- Job: four of these pull a motor's aluminium end castings together over an aluminium tube.
- Datum: the seat under the head. It lies at the bottom of a 5.8 mm counterbore, 5 mm deep; nothing may stand out of it.
- Way through: a 3.4 mm hole for 2 mm, then 3.6 mm for 83 mm.
- Thread: M3 in cast aluminium, from 85 to 91.5 mm below the seat, with a countersunk start 0.5 mm deep.
- Load: tightened to 0.9 N m with a 2.5 mm hexagon key, about 1.5 kN. The motor then warms from 20 to 100 °C.
- Quantity: 120,000 a year.

Heat sets the strength here. Over 85 mm and 80 K, aluminium grows 11.5e-6 × 85 × 80 = 0.08 mm more than steel. That stretches the shank by up to 190 MPa, or 1.1 kN, on top of the 1.5 kN from tightening. On the thread's 5.03 mm² the total 2.6 kN makes about 515 MPa. Class 8.8, with a proof stress of 580 MPa, has little in hand, so I harden 23MnB4 to class 10.9, at 830 MPa.

The screw is headed from wire and its thread rolled, cheap at 120,000 a year. The shank stays at 2.7 mm, and rolling raises the last 12 mm to M3. A length of 90 mm puts about 4 mm of full thread in the casting and stops 1.5 mm short of the thread's end. The head is 5.5 mm wide and 3 mm high, with a socket 1.5 mm deep and a 0.2 mm fillet beneath it.

The part in FreeCAD (millimetres):

```python
"""Tie screw."""

import math

import FreeCAD as App
import Part
from FreeCAD import Vector

TIE_LENGTH = 90
TIE_SOCKET_L = 1.5
TIE_SHANK_D, TIE_THREAD_L = 2.7, 12  # M3 rolled on the end of the wire
CAP_HEADS = {2.5: (4.5, 2), 3: (5.5, 2.5)}  # ISO 4762: head, hexagon


def half_section(*corners):
    """A face of (radius, z) corners, to be revolved about z."""
    points = [Vector(r, 0, z) for r, z in corners]
    return Part.Face(Part.makePolygon(points + points[:1]))


def tie_head():
    """The tie screw's corners from the shank round the head, which has the sizes of ISO 4762 M3."""
    r = CAP_HEADS[3][0] / 2
    return [(TIE_SHANK_D / 2, 0), (r - 0.15, 0), (r, 0.15), (r, 2.7), (r - 0.3, 3), (0, 3)]


end = TIE_THREAD_L - TIE_LENGTH
profile = half_section((0, -TIE_LENGTH), (1.15, -TIE_LENGTH), (1.5, 0.35 - TIE_LENGTH), (1.5, end), (TIE_SHANK_D / 2, end), *tie_head())
screw = profile.revolve(Vector(0, 0, 0), Vector(0, 0, 1), 360)

# Fillet between the shank and the head
under_head = [e for e in screw.Edges if all(abs(v.Z) < 1e-5 for v in e.Vertexes)]
screw = screw.makeFillet(0.2, [min(under_head, key=lambda e: e.Length)])

# Hexagon socket
radius = CAP_HEADS[3][1] / 2 / math.cos(math.radians(30))
corners = [
    Vector(radius * math.cos(math.radians(60 * i)), radius * math.sin(math.radians(60 * i)), 3)
    for i in range(6)
]
hexagon = Part.Face(Part.makePolygon(corners + corners[:1]))
screw = screw.cut(hexagon.extrude(Vector(0, 0, -TIE_SOCKET_L)))

result = screw
Part.show(result)
```
